The shoulder joint of a robot arm is a worm gear in a metal case, packed with grease. We need the lid that closes the case and holds the axle's outer bearing.

Heights count along the axle from the worm's mid-plane. The case has a 63.5 mm round opening and a flat rim at 17, with M4 threads on a 36.5 mm radius, 54 and 135 degrees to each side of the direction to the worm. The bearing, 25 x 37 x 7, sits at 8 to 15. Beyond it the axle is 28 mm thick and carries an O-ring of 1.5 mm cord in a groove 26 mm across, at 16.8 to 18.8. The wheel's rim ends at 7.5. The worm is 28 mm across its thread and crosses 40 mm from the axle. The arm's shell bears on the lid at 20, in a pocket 83 mm wide.

The bearing takes up to 1 kN. Build rate: 150 a year.

Bearing seat, seal bore and the spigot that centres the lid must share one axis, so they are turned in one chucking, from 6061-T6.

The worm decides the inner shape. At height 8 its thread comes within 28.5 mm of the axle's axis, so a full-width spigot reaching down to the bearing would hit it. The 63.46 mm spigot therefore starts only at 12, where the thread is 32.8 mm away and leaves about 1 mm. Below that a 42 mm boss carries the bearing, with a 2.5 mm wall and 0.5 mm to the wheel's rim.

The bearing has 0.15 mm of end play before its shoulder. Outside it, a 28.4 mm bore squeezes the O-ring from 1.5 to 1.2 mm, or 20%. The flange is 82 mm across and 3 mm thick, with four 4.5 mm holes. Its outer part carries the arm's shell.

The part in FreeCAD (millimetres):

```python
"""Shoulder lid."""

import math

import FreeCAD as App
import Part
from FreeCAD import Vector

CLEAR = {4: 4.5}
EDGE = 0.4  # lead-in on turned ends and shoulders
TIGHT = 0.01  # press of a bearing on its shaft and in its seat
CASE_HALF = 17
LID_TOP = 20
JOINT_END = 15
WHEEL_HUB = 8
JOINT_FLOAT = 0.15

hand = -1
room = 63.5
bolt_r = 36.5
bolt_angles = (36, 144, 225, 315)
bearing_d = 37


def joint_lid():
    """Heights count from the worm's mid-plane."""
    outside = [
        (42 / 2, WHEEL_HUB),
        (42 / 2, 12),
        ((room - 0.04) / 2, 12),
        ((room - 0.04) / 2, CASE_HALF),
        (bolt_r + 4.5, CASE_HALF),
        (bolt_r + 4.5, LID_TOP),
    ]
    inside = [
        ((bearing_d - TIGHT) / 2, WHEEL_HUB),
        ((bearing_d - TIGHT) / 2, JOINT_END + JOINT_FLOAT),
        ((bearing_d - 4) / 2, JOINT_END + JOINT_FLOAT),
        ((bearing_d - 4) / 2, JOINT_END + 0.6),
        (28.4 / 2, JOINT_END + 0.6),
        (28.4 / 2, LID_TOP),
    ]
    return [Vector(r, 0, z) for r, z in outside + inside[::-1]]


def polar(r, angle, z=0):
    return Vector(r * math.cos(math.radians(angle)), r * math.sin(math.radians(angle)), z)


def turned_section(corners):
    """The half section, counter-clockwise, with its square outer corners chamfered."""
    section = []
    for a, b, c in zip(corners[-1:] + corners, corners, corners[1:] + corners[:1]):
        before, after = b - a, c - b
        shortest = min(before.Length, after.Length)
        before.normalize()
        after.normalize()
        if -before.cross(after).y > 0.99 and shortest > 0.9:
            section += [b - before * EDGE, b + after * EDGE]
        else:
            section.append(b)
    return section


section = turned_section(joint_lid())
profile = Part.Face(Part.makePolygon(section + section[:1]))
lid = profile.revolve(Vector(0, 0, 0), Vector(0, 0, 1), 360)

case_bolts = [
    Part.makeCylinder(CLEAR[4] / 2, LID_TOP - CASE_HALF + 2, polar(bolt_r, hand * a, CASE_HALF - 1))
    for a in bolt_angles
]
lid = lid.cut(case_bolts)

result = lid
Part.show(result)
```
